This tray forms the underside and four sides of a cooker hood's body, 422 x 400 mm, below a 1 mm arched top (outside radius 598 mm, crown 48 mm up) whose 14 mm flanges drop inside front and back. From the bottom centre of the rear face, it holds a flush 325 x 255 x 9 mm grease filter centred 183 mm forward, with two 60 mm tabs at its right, 4 mm up and 70 mm either side of its centre, and at its left a sprung bolt that hooks over an edge 4 mm up; it also takes two lamps for 46 mm holes, 102 mm out and 355 mm forward, and a 67.6 x 8 mm row of keys, 16.5 mm up in front. Three 3.5 mm tapping screws, 100 mm apart and 20 mm up, hold its rear down with 110 N, carbon filters need 58 mm gaps 97 mm out at the filter's rear edge, and 30,000 a year work in grease and steam.

The pan must hold a filter flush, show a neat front and close under an arch. I fold it from 0.8 mm DC01 steel, blanked and pierced from coil, and powder coat it black after the top is welded on.

- Front and rear walls follow the arch and cover the ends of the sides. The sides are 8.6 mm high and stop 2 mm short of the outer faces at each end, which leaves room for the top's flanges.
- The filter opening is 326.4 x 256.4 mm, 0.7 mm clear all round.
- The left lip is 4 mm high, for the bolt. The right lip is 9 mm high, with 61.4 mm slots open from 4 mm up, so the tabs slide in.
- Ledges at front and rear stop the filter 0.8 mm above its seated height. The rear one is cut away for 58 mm at each carbon filter.
- The key window leaves 0.4 mm round the row.
- The rear screws share 110 N, about 37 N each, in 2.6 mm pilot holes.

The part in FreeCAD (millimetres):

```python
"""Body pan."""

from math import asin, cos

import FreeCAD as App
import Part
from FreeCAD import Vector

SHEET = 0.8
TOP_T = 1
PILOT = 2.6
RELIEF = 1.5
BODY_W, BODY_D, CROWN = 422, 400, 48
GLASS_R = 600
GLASS_GAP = 2
ARCH_R = GLASS_R - GLASS_GAP
TOP_BEND = 2
LAMP_X = 102
LAMP_Y = -355
LAMP_HOLE = 46
REAR_SCREW_XS = (-100, 0, 100)
REAR_SCREW_Z = 20
FILTER_W = 325
FILTER_D = 255
FILTER_Y = -183
FILTER_H = 9
FILTER_GAP = 0.7
LEDGE_GAP = 0.8
LIP_H = 4
TAB_W = 60
TAB_Y = 70
CARBON_X, CARBON_WAY = 97, 58  # gaps in the rear ledge, for carbon filters to 176 x 40
KEYS = 5
KEY_PITCH = 13.6
KEY_H = 8
KEY_Z = 16.5

SIDES = (-1, 1)
ORIGIN, Y_AXIS, Z_AXIS = Vector(0, 0, 0), Vector(0, 1, 0), Vector(0, 0, 1)


def folded(points, t, width):
    """A strip of sheet along a mid-line in XZ with square bends, at an inside radius of t, half its width to each side of the plane."""
    line = [Vector(x, 0, z) for x, z in points]
    setback = 1.5 * t

    def left(way):
        return Vector(-way.z, 0, way.x) * (t / 2)

    last = line[0] - left((line[1] - line[0]).normalize())
    edges = []
    for path in (line, line[::-1]):  # up one face of the sheet and back down the other
        out = (path[1] - path[0]).normalize()
        start = path[0] + left(out)
        edges.append(Part.LineSegment(last, start).toShape())
        last = start
        for before, corner, after in zip(path, path[1:], path[2:]):
            into, out = (corner - before).normalize(), (after - corner).normalize()
            start = corner - into * setback + left(into)
            end = corner + out * setback + left(out)
            centre = corner - into * setback + out * setback
            middle = centre + (corner - centre).normalize() * (start - centre).Length
            edges.append(Part.LineSegment(last, start).toShape())
            edges.append(Part.Arc(start, middle, end).toShape())
            last = end
        end = path[-1] + left(out)
        edges.append(Part.LineSegment(last, end).toShape())
        last = end
    face = Part.Face(Part.Wire(edges))
    return face.translated(Vector(0, -width / 2, 0)).extrude(Vector(0, width, 0))


def mirrored(points):
    """Both halves of a symmetric section."""
    return points + [(-u, v) for u, v in reversed(points)]


def block(w, d, h, x, y, z):
    """A box centred on x and y, standing on z."""
    return Part.makeBox(w, d, h, Vector(x - w / 2, y - d / 2, z))


t, half = SHEET, BODY_W / 2
side_h = CROWN - ARCH_R + (ARCH_R - TOP_T) * cos(asin(half / ARCH_R))
gap_w, gap_d = FILTER_W + 2 * FILTER_GAP, FILTER_D + 2 * FILTER_GAP
lip_l, ledge_l = gap_d - 30, gap_w - 30

pan = folded(mirrored([((BODY_D - t) / 2, CROWN), ((BODY_D - t) / 2, t / 2)]), t, BODY_W - 4 * t)
pan = pan.rotated(ORIGIN, Z_AXIS, 90).translated(Vector(0, -BODY_D / 2, 0))
# fascia and rear wall cover the sides' ends
walls = [block(BODY_W, t, CROWN, 0, y, 2 * t) for y in (-t / 2, -BODY_D + t / 2)]
pan = pan.multiFuse(walls).removeSplitter()
barrel = Part.makeCylinder(ARCH_R, BODY_D + 2, Vector(0, 1, CROWN - ARCH_R), -Y_AXIS)
pan = pan.common(barrel)

sides = folded(
    mirrored([(half - t / 2, side_h), (half - t / 2, t / 2)]), t, BODY_D - 2 * (t + TOP_T + 0.2)
).translated(Vector(0, -BODY_D / 2, 0))
corners = [
    e for e in sides.Edges
    if e.Length < 2 * t and all(abs(p.Z - side_h) < 1e-5 for p in e.Vertexes)
]
sides = sides.makeFillet(TOP_BEND, corners)  # clears the top's flanges
pan = pan.fuse(sides).removeSplitter()

for w, d in (
    (gap_w, gap_d),
    (gap_w + 6 * t, lip_l + 2 * RELIEF),
    (ledge_l + 2 * RELIEF, gap_d + 6 * t),
):
    pan = pan.cut(block(w, d, 4, 0, FILTER_Y, -2))

u, v, stop = (gap_w + t) / 2, (gap_d + t) / 2, FILTER_H + LEDGE_GAP + t / 2
strips = []
for turn, lip_h in ((0, FILTER_H), (180, LIP_H)):  # lips carry the filter and ledges stop it
    lip = folded([(u + 5, t / 2), (u, t / 2), (u, lip_h)], t, lip_l)
    ledge = folded([(v + 5, t / 2), (v, t / 2), (v, stop), (v - 6, stop)], t, ledge_l)
    for strip, angle in ((lip, turn), (ledge, turn + 90)):
        strips.append(strip.rotated(ORIGIN, Z_AXIS, angle).translated(Vector(0, FILTER_Y, 0)))
pan = pan.multiFuse(strips).removeSplitter()

cuts = []
for s in SIDES:
    # open slots for the filter's tabs
    cuts.append(block(4, TAB_W + 2 * FILTER_GAP, FILTER_H, u, FILTER_Y + s * TAB_Y, LIP_H))
    # the carbon filters pass here
    cuts.append(block(CARBON_WAY, 16, FILTER_H, s * CARBON_X, FILTER_Y + v, LIP_H))

lamps = [Part.makeCylinder(LAMP_HOLE / 2, 8, Vector(s * LAMP_X, LAMP_Y, -4)) for s in SIDES]
key_h = KEY_H + 0.8
keys = block(KEYS * KEY_PITCH + 0.4, 4, key_h, 0, -BODY_D, KEY_Z - key_h / 2)
rear_screws = [
    Part.makeCylinder(PILOT / 2, 8, Vector(x, -4, REAR_SCREW_Z), Y_AXIS) for x in REAR_SCREW_XS
]
for tool in cuts + lamps + [keys] + rear_screws:
    pan = pan.cut(tool)

result = pan.removeSplitter()
Part.show(result)
```
